Where a 140 mm square column leaves the 150 mm square tube around it, each face has a 5 mm step. This plate packs the step on two opposite faces, so that clamp bars lie flat across it. Heights count from the lower bar's bottom edge: the lower bar covers 0 to 57 mm, the upper bar starts at 154 mm, and the outer tube ends at 167 mm. The column has M5 threads at 28 mm height, on the centreline and 50 mm either side. Bars on the neighbouring faces lie 75 mm from the centreline and must be free to draw in on an undersized tube. The plates on those faces are 138 mm wide. Only the screws' clamping loads it. 120 a year.

The step sets the thickness: 5 mm sheet brings the column's face level with the outer tube. Flat work with three holes is a laser job, and 5052 does not rust in the joint.

The plate is 167 mm high and butts against the outer tube's end, so its top 13 mm sits behind the upper bar while three M5 screws hold its foot. From 59 to 152 mm it is 150 mm wide, flush with the outer tube, and there covers the edges of the 138 mm plates beside it.

Behind the bars it narrows to a 120 mm tongue. That leaves 15 mm a side, so the neighbouring bars can draw in without meeting the tongue's edge. The holes are 6.6 mm for M5, because the column's threads and the tube's size both scatter.

The wide part stops 2 mm short of the bars at each end, to keep them free. The plate can shift 0.8 mm in its holes and a bar 0.25 mm in its own 5.5 mm holes. If they tilt on the outer screws, 50 mm from the centreline, that grows to 1.2 and 0.4 mm at the plate's edge, 75 mm out. Shoulders at 57 and 154 mm, level with the bars' edges, could so stand 1.6 mm in the way of a neighbouring bar and stop it from drawing in; the 2 mm gap leaves 0.4 mm free.

CAD program (build123d, mm):

```python
"""Wide splice plate."""

from build123d import *

CLEAR = {4: 4.5, 5: 5.5, 6: 6.6, 8: 9, 10: 11, 12: 13.5, 20: 21, 25: 25.5}  # ISO 273
HEAD_W = 150
HEAD_Z = 2045
SCREW_LANE = 50
UPPER_COLLAR_Z = 2032
LOWER_COLLAR_Z, LOWER_COLLAR_H, LOWER_SCREW_Z = 1878, 57, 1906
SPLICE_T, SPLICE_TONGUE = 5, 120
SHOULDER_GAP = 2  # keeps the shoulders clear of the neighbouring bars, which must draw in
LOWER_LANES = (-SCREW_LANE, 0, SCREW_LANE)


def splice_outline(width):
    low = (Align.CENTER, Align.MIN)
    with BuildSketch() as s:
        Rectangle(SPLICE_TONGUE, HEAD_Z - LOWER_COLLAR_Z, align=low)
        with Locations((0, LOWER_COLLAR_H + SHOULDER_GAP)):
            Rectangle(width, UPPER_COLLAR_Z - LOWER_COLLAR_Z - LOWER_COLLAR_H - 2 * SHOULDER_GAP, align=low)
        with Locations(*[(u, LOWER_SCREW_Z - LOWER_COLLAR_Z) for u in LOWER_LANES]):
            Circle(CLEAR[6] / 2, mode=Mode.SUBTRACT)
    return s.sketch


with BuildPart() as p:
    extrude(splice_outline(HEAD_W), SPLICE_T)

result = p.part
```
